Please design the body of a hand-held rope clamp; 8,000 a year, used wet and muddy. Datum: cam axle axis, x toward the rope, y up, z toward the back, z = 0 at the rope's centre.

- Rope: 8 to 13 mm, laid in from the front; it bears at x = 45.
- Cam: 12.4 mm thick, swings 64° downward; its catch is a safety stop at 31° until released, and latches it open at 57°; hub from z = -12.2 to 6.8.
- Axle: 6.4 mm thick to 26.2 mm under its head, then 5.4 mm; held on both sides of the hub.
- Cam spring: a leg pushes outward at (-8.9, -6.8), z = -9.3.
- Keeper pin: 2.4 mm shank at (-0.7, -14.1), in the back.
- Eye: 5.4 mm fork slot on a 5.9 mm pin at (26.5, -58.5); the slot ends 10.8 mm below the pin.
- Top: one 12 mm connector.

At the 4 kN hold, the rope is squeezed with 5.7 kN between cam and body. The body must not break.

The squeeze acts at z = 0, but the front must stay open for the rope, so one back wall carries it in bending. With a 5 mm wall its middle is at z = 9.5: 5.7 kN × 9.5 mm = 54 N·m. Over about 50 mm of wall beside the axle that is 283 MPa with the direct pull. 6061-T6 yields at 276, so I take 7075-T6, at 500.

It is forged solid, parted at z = 0 with 3° of draft on the rim, then milled out. A swell 8.5 mm through its crest stiffens the back.

The channel is 14 mm wide with 6.5 mm corner radii, to seat a 13 mm rope, and flares at both ends. The hood turns over to a front wall at z = -13, clear of the hub. The axle's hole steps from 6.5 to 5.5 mm, 1.2 mm inside that wall, to seat the shoulder. A flat 5 mm tongue leaves the eye's fork 0.4 mm of play. The top hole goes through both walls.

The model, in CadQuery:

```python
"""Shell."""

import cadquery as cq
from math import cos, radians, sin, tan

SHEET = 5  # in 7075-T6, for the 4 kN hold test of EN 567
DRAFT = 3  # of the rim and of the hood's side
INSIDE, HOOD_FRONT = 14, 13  # width of the channel; depth of the hood's front wall, which leaves room for the cam spring
BACK = INSIDE / 2 + SHEET
CHANNEL_X, CHANNEL_R = 45, 6.5  # seats a 13 mm rope to EN 567
MOUTH_Y, MOUTH_R, FOOT_Y, FOOT_R = 17.5, 25, -38, 35  # the channel flares at both ends
HOOD_CENTRE, HOOD_ARC, HOOD_R = (54.7, -19.6), 65, 5
EDGE_R = {SHEET: 1.5, 0: 1}  # of the rim, outside and inside
EYE_AT, PIN_AT = (26.5, -58.5), (-0.7, -14.1)
AXLE_D, AXLE_TAIL, EYE_RIVET_D, PIN_D = 6.5, 5.5, 6, 2.5
SHOULDER_IN = 1.2  # a rivet's shoulder lies so deep in the far wall, clear of the shear plane
AXLE_SHOULDER = BACK + HOOD_FRONT + SHOULDER_IN
SHELL_HOLES = [((0, 0), AXLE_TAIL, BACK + HOOD_FRONT + SHEET), (EYE_AT, EYE_RIVET_D, SHEET), (PIN_AT, PIN_D, SHEET)]  # place, drill, depth
HOOD_ENDS = [(22, 28.5, 60), (4.2, 27.8, 6), (-20, 11, 0), (-20, -1, 0), (-12, -12.3, 9)]
LOWER_BEND = (12.6, -26.7, 28)
CHANNEL_ENDS = [(49, -46.7, 6), (54, -40, 0), (56, 29.6, 0), (42, 30.3, 40)]
BACK_OUTLINE = [*HOOD_ENDS, LOWER_BEND, (17.7, -68, 9.6), (36.5, -68, 9.6), (37, -53.3, 6), *CHANNEL_ENDS]
LIP_X = 34  # edge of the channel's front wall: 5.3 mm from the cam at its safety stop, 14 mm from it latched open
LIP_OUTLINE = [(LIP_X, -54.95, 6), *CHANNEL_ENDS[:3], (32, 30.8, 30), (20, 27.2, 11), (18, 15, 12), (27, 1.8, 8), (LIP_X, 0, 5)]  # a 13 mm rope passes between its ear and the hood
FLAP_R = 8  # corners of the hood's front wall
FLAP_OUTLINE = [(*HOOD_ENDS[0][:2], 0), *HOOD_ENDS[1:], ((HOOD_ENDS[-1][0] + LOWER_BEND[0]) / 2, (HOOD_ENDS[-1][1] + LOWER_BEND[1]) / 2, FLAP_R)]
SKIRT_LEAN, SKIRT_R, SKIRT_Z = 20, 1.8, -9  # the front wall's upper corner is rounded beyond SKIRT_Z
SKIRT = [(-25, 0, 0), (-25, -20, 0), (8.5, -20, 0), (9.3, -5, 4), (24, -2, 10), (45, -2, 0), (45, 0, 0)]  # the hood from the side
TOP_HOLE = [(20.7, 20.4, 4.6), (30, 25.1, 12), (39.4, 25.1, 6.4), (39.4, 9, 8.5), (30, 3.6, 5.7)]  # passes a 13 mm connector
SWELL_H, SWELL_R, SWELL_ENDS = 3.5, 3, (13, 15)  # a solid rib from hood to channel; radii less the wall: along its crest, and where it runs into each
SWELL_FOOT = [(-9, 19), (-6, 10), (2, 6.6), (6.8, 0), (7, -9), (12, -17), (22, -20.8), (40, -23.5), (56, -17), (52, -1), (33, 2), (24, 7), (20, 16), (12.5, 23.5), (0, 26)]
SWELL_CREST = [(-2, 19), (1, 16.5), (9.5, 12), (14.5, 2.5), (15.5, -5), (18, -9), (23, -11.2), (38, -14), (47, -12), (44, -7), (29, -4.5), (21.5, 0), (16, 9), (10.5, 16.5), (2, 20.5)]
SWELL_RISE = [(-0.2, -0.22), (0, -0.07), (0.2, 0.08), (0.4, 0.34), (0.6, 0.66), (0.8, 0.95), (1, 1.15)]  # (share of the flank, share of the height)
DENTS, DENT_Y, DENT_PITCH, DENT_DEPTH, DENT_R, DENT_ARC = 4, 12.8, 12.2, 0.5, 1.5, 14


def polar(r, angle, centre=(0, 0)):
    return centre[0] + r * cos(radians(angle)), centre[1] + r * sin(radians(angle))


def between(a, b, share):
    return a[0] + (b[0] - a[0]) * share, a[1] + (b[1] - a[1]) * share


def beyond(plane, offset, way):
    """All the room on one side of a plane, as a large block."""
    return cq.Workplane(plane).workplane(offset=offset).rect(400, 400).extrude(way * 200)


def grown(corners, wall):
    """The corners of a counterclockwise outline, moved out by wall."""
    moved = []
    for i, (x, y, r) in enumerate(corners):
        before, after = corners[i - 1], corners[(i + 1) % len(corners)]
        u = cq.Vector(x - before[0], y - before[1]).normalized()
        v = cq.Vector(after[0] - x, after[1] - y).normalized()
        shift = wall / (1 + u.dot(v))
        convex = u.x * v.y - u.y * v.x > 0
        radius = r + (wall if convex else -wall) if r else 0
        moved.append((x + (u.y + v.y) * shift, y - (u.x + v.x) * shift, radius))
    return moved


def outline(corners):
    face = cq.Face.makeFromWires(cq.Wire.makePolygon([cq.Vector(x, y) for x, y, _ in corners], close=True))
    for x, y, r in corners:
        if r:
            corner = min(face.Vertices(), key=lambda v: (v.Center() - cq.Vector(x, y)).Length)
            face = face.fillet2D(r, [corner])
    return face.outerWire()


def turned(profile):
    return cq.Workplane("XZ").polyline(profile).close().revolve(360, (0, 0, 0), (0, 1, 0))


def drafted(corners, side, angle=DRAFT, start=0):
    """An outline raised toward one die, from the parting or from start; it has its true size at the inside of the wall."""
    sections = []
    for depth in (start, start + 2 * BACK):
        wall = (INSIDE / 2 - depth) * tan(radians(angle))
        sections.append(outline(grown(corners, wall)).moved(cq.Location(cq.Vector(0, 0, side * depth))))
    return cq.Workplane(obj=cq.Solid.makeLoft(sections, True))


def slab(wall, front, back, hood_r, channel_r, taper=0):
    """The shell's plan between two depths, rounded along hood and channel, and grown by wall."""
    depth = front + back + 2 * wall
    side = [(HOOD_ARC + wall - abs(z) * tan(radians(taper)), z) for z in (back + wall, 0, -front - wall)]
    hood = (
        turned([(0, back + wall), *side, (0, -front - wall)])
        .translate((*HOOD_CENTRE, 0))
        .faces("|Z").edges().fillet(hood_r + wall)
    )
    mouth, mouth_r = (CHANNEL_X + MOUTH_R, MOUTH_Y), MOUTH_R - wall
    foot, foot_r = (CHANNEL_X + FOOT_R, FOOT_Y), FOOT_R - wall
    return (
        cq.Workplane("XY", origin=(0, 0, -front - wall))
        .moveTo(*polar(mouth_r, 130, mouth))
        .threePointArc(polar(mouth_r, 155, mouth), polar(mouth_r, 180, mouth))
        .lineTo(*polar(foot_r, 180, foot))
        .threePointArc(polar(foot_r, 200, foot), polar(foot_r, 220, foot))
        .lineTo(20, -100)
        .lineTo(-30, -100)
        .lineTo(-30, 60)
        .lineTo(20, 60)
        .close()
        .extrude(depth)
        .faces("|Z").edges().filter(lambda e: e.Center().x > CHANNEL_X - 1).fillet(channel_r + wall)
        .intersect(hood)
    )


def form(wall, taper=0):
    """The room inside the shell, grown by wall."""
    half, open_side = INSIDE / 2, LOWER_BEND[0]
    channel = slab(wall, half, half, HOOD_R, CHANNEL_R, taper).intersect(beyond("YZ", open_side, 1))
    hood = slab(wall, HOOD_FRONT, half, HOOD_R, CHANNEL_R, taper).intersect(beyond("YZ", open_side, -1))
    return channel.union(hood)


def cut_and_round(body, knife, mode, r):
    """A body cut by another, with the new rim rounded on each side of the parting."""
    part = mode(body, knife)
    shells = [b.shells().val() for b in (knife, body)]
    halves = []
    for way in (1, -1):
        for half in part.intersect(beyond("XY", 0, way), clean=False).solids().vals():
            rim = []
            for e in half.Edges():
                middle = cq.Vertex.makeVertex(*e.positionAt(0.5).toTuple())
                if all(middle.distance(s) < 0.001 for s in shells):
                    rim.append(e)
            halves.append(half.fillet(r, rim))
    return cq.Workplane(obj=halves[0].fuse(*halves[1:]).clean())


def shell_forging():
    """The shell before channel and hood are milled out."""
    side = cq.Plane(cq.Vector(0, 0, 0), cq.Vector(*polar(1, 90 - SKIRT_LEAN)), cq.Vector(*polar(1, -SKIRT_LEAN)))

    sections = []
    for share, rise in SWELL_RISE:
        z = BACK + rise * SWELL_H
        points = [cq.Vector(*between(a, b, share), z) for a, b in zip(SWELL_FOOT, SWELL_CREST)]
        sections.append(cq.Wire.assembleEdges([cq.Edge.makeSpline(points, periodic=True)]))
    body = (
        cq.Workplane(obj=cq.Solid.makeLoft(sections))
        .intersect(slab(SHEET, 2 * INSIDE, INSIDE / 2 + SWELL_H, *SWELL_ENDS))
        .faces("%BSPLINE").edges().filter(lambda e: e.positionAt(0.5).z > BACK).fillet(SWELL_R + SHEET)
        .union(form(SHEET, DRAFT))
    )

    profile = cq.Workplane(side).workplane(offset=-20).placeSketch(cq.Sketch().face(outline(SKIRT))).extrude(40)
    hood_edge = (*between(*HOOD_ENDS[:2], 0.5), SKIRT[-2][1])
    hood = (
        drafted(FLAP_OUTLINE, -1)
        .intersect(profile)
        .edges(cq.selectors.NearestToPointSelector(hood_edge)).fillet(SKIRT_R)
    )
    skirt = hood.intersect(beyond("XY", SKIRT_Z, 1))
    flap_corner = side.toWorldCoords((SKIRT[2][0], -HOOD_FRONT, FLAP_R)).toTuple()
    flap = (
        hood.intersect(beyond("XY", SKIRT_Z, -1))
        .edges(cq.selectors.NearestToPointSelector(flap_corner)).fillet(FLAP_R)
    )

    limits = drafted(BACK_OUTLINE, 1).union(drafted(LIP_OUTLINE, -1)).union(skirt).union(flap)
    for way in (1, -1):
        limits = limits.cut(drafted(TOP_HOLE[::-1], way, -DRAFT, INSIDE / 4))

    dent = (
        cq.Workplane("XY")
        .moveTo(DENT_ARC + DENT_R, 0)
        .circle(DENT_R)
        .revolve(110, (0, 0, 0), (0, 1, 0))
        .rotate((0, 0, 0), (0, 1, 0), -55)
    )
    shell = cut_and_round(body, limits, cq.Workplane.intersect, EDGE_R[SHEET])
    for i in range(DENTS):
        shell = shell.cut(dent.translate((CHANNEL_X + SHEET - DENT_DEPTH - DENT_ARC, DENT_Y - i * DENT_PITCH, 0)))
    return shell


r = AXLE_D / 2
shell = cut_and_round(shell_forging(), form(0), cq.Workplane.cut, EDGE_R[0])
for place, d, depth in SHELL_HOLES:
    shell = shell.cut(cq.Workplane("XY", origin=(*place, BACK)).circle(d / 2).extrude(-(depth + 1)))
shell = shell.cut(turned([(0, BACK), (r, BACK), (r, BACK - AXLE_SHOULDER), (0, BACK - AXLE_SHOULDER - 0.6 * r)]))

result = shell
```
